Please design the worm that curls a robot thumb. The thumb must stay put when its gear motor has no power.

Heights are along the worm's axis from the level of the wheel's axis, in mm:

- Wheel: bronze, 24 teeth, right-hand at 4.9° to its axis, module 0.6, pressure angle 20°, pitch diameter 14.45, centre distance 10.75. One turn of the worm moves it by one tooth.
- Motor: face at -13, D shaft 3 across and 10 long, flat at 2.5. Its gearbox takes torque but no thrust.
- Thrust bearing 3 x 8 x 3.5, upper face at -8.
- Bearing cap: lower face at 4.6, with a bush of 3 bore and 3 length above it.
- The housing's bore round the worm is 8.8.

A push on the thumb's tip loads the teeth with 93 N along the axis. The drive is greased and works at 10 to 35 °C; 40 a year.

Locking comes first. One start at 7 mm pitch diameter gives a lead angle of asin(0.6 / 7) = 4.9°, below the 6 to 7° friction angle of greased steel on bronze.

The 93 N must miss the gearbox. An 8 mm hub stands on the thrust bearing, and a 1.5 mm cross pin through it lies on the shaft's flat. The pin turns the worm but lets it slide along the shaft. The hub is milled to 6 mm across two flats, so the drill for the pin starts and ends square.

The thread is 8 mm outside, which leaves 0.4 mm to the bore. Its 5.5 mm root leaves 1.2 mm of steel round the 3.02 mm shaft bore. Above it, a 2.97 mm journal runs in the bush, and a shoulder stops 0.08 mm short of the cap as end play.

The worm is turned from 16MnCr5, then case-hardened and ground, so that the bronze wheel wears and not the thread.

CAD program (build123d, mm):

```python
"""Thumb worm: one start, right hand like the wheel."""

from math import asin, cos, degrees, pi, radians, tan
from build123d import *

BOTTOM = (Align.CENTER, Align.CENTER, Align.MIN)
LEAD_IN = 0.3
SMALL_PIN = 1.5
MODULE = 0.6
PRESSURE_ANGLE = 20
BACKLASH = 0.04
WORM_D, WORM_TIP, WORM_FROM, WORM_TO = 7, 8, -3.5, 4
LEAD_ANGLE = degrees(asin(MODULE / WORM_D))
LEAD = pi * MODULE / cos(radians(LEAD_ANGLE))
NECK_D, HUB_D, HUB_L, COLLAR_D, WORM_BORE_L = 5, WORM_TIP, 3, 4.4, 6
HUB_FLATS = 6  # across the two flats on which the key pin's hole starts and ends
SHAFT_D, WORM_BORE, JOURNAL_D = 3, 3.02, 2.97
SLEEVE_BUSH_L = 3
THRUST_W = 3.5
THRUST_FLOOR = 1.5
CAP_Z = 4.6
END_PLAY = 0.08
THUMB_DROP = 13
MOTOR_FLAT = 2.5
KEY_Y = MOTOR_FLAT - SHAFT_D / 2 + 0.02 + SMALL_PIN / 2  # a cross pin in the worm lies on the shaft's flat, so no thrust enters the gearbox


def worm_end_z(drop):
    """The worm's lower end, which stands on the thrust bearing."""
    return -drop + THRUST_FLOOR + THRUST_W


def key_z(drop):
    return worm_end_z(drop) + HUB_L / 2 + 0.1


def groove_half_width(r):
    return LEAD / 4 + BACKLASH / 2 + (r - WORM_D / 2) * tan(radians(PRESSURE_ANGLE))


drop = THUMB_DROP

end, root, tip = worm_end_z(drop), WORM_D / 2 - 1.25 * MODULE, WORM_TIP / 2
bore, journal, shoulder, top = WORM_BORE / 2, JOURNAL_D / 2, CAP_Z - END_PLAY, CAP_Z + SLEEVE_BUSH_L
with BuildPart() as groove:
    with BuildSketch(Plane.YZ):
        Polygon(*[(r, way * groove_half_width(r)) for r, way in ((root, -1), (tip + 0.1, -1), (tip + 0.1, 1), (root, 1))], align=None)
    sweep(path=Edge.make_helix(LEAD, LEAD, WORM_D / 2).rotate(Axis.Z, 90), is_frenet=True)
with BuildPart() as worm:
    with Locations((0, 0, WORM_FROM)):
        Cylinder(tip, WORM_TO - WORM_FROM, align=BOTTOM)
    for turn in range(round(WORM_FROM / LEAD) - 1, round(WORM_TO / LEAD) + 1):
        with Locations((0, 0, turn * LEAD)):
            add(groove.part, mode=Mode.SUBTRACT)
    with BuildSketch(Plane.XZ):  # hub, neck, collar and journal
        Polygon(
            (0, end), (HUB_D / 2, end), (HUB_D / 2, end + HUB_L), (NECK_D / 2, end + HUB_L), (NECK_D / 2, WORM_FROM), (COLLAR_D / 2, WORM_FROM),
            (COLLAR_D / 2, shoulder), (journal, shoulder), (journal, top - LEAD_IN), (journal - LEAD_IN, top), (0, top), align=None,
        )
    revolve(axis=Axis.Z)
    with BuildSketch(Plane.XZ):  # bore for the motor's shaft
        Polygon((0, end), (bore + 0.2, end), (bore, end + 0.2), (bore, end + WORM_BORE_L + 0.4), (0, end + WORM_BORE_L + 1.3), align=None)
    revolve(axis=Axis.Z, mode=Mode.SUBTRACT)
    with Locations(*[(way * (HUB_FLATS + HUB_D) / 2, 0, end) for way in (-1, 1)]):
        Box(HUB_D, HUB_D, HUB_L, align=BOTTOM, mode=Mode.SUBTRACT)
    with Locations(Pos(0, KEY_Y, key_z(drop)) * Rot(0, 90, 0)):
        Cylinder(SMALL_PIN / 2, HUB_D, mode=Mode.SUBTRACT)

result = worm.part
```
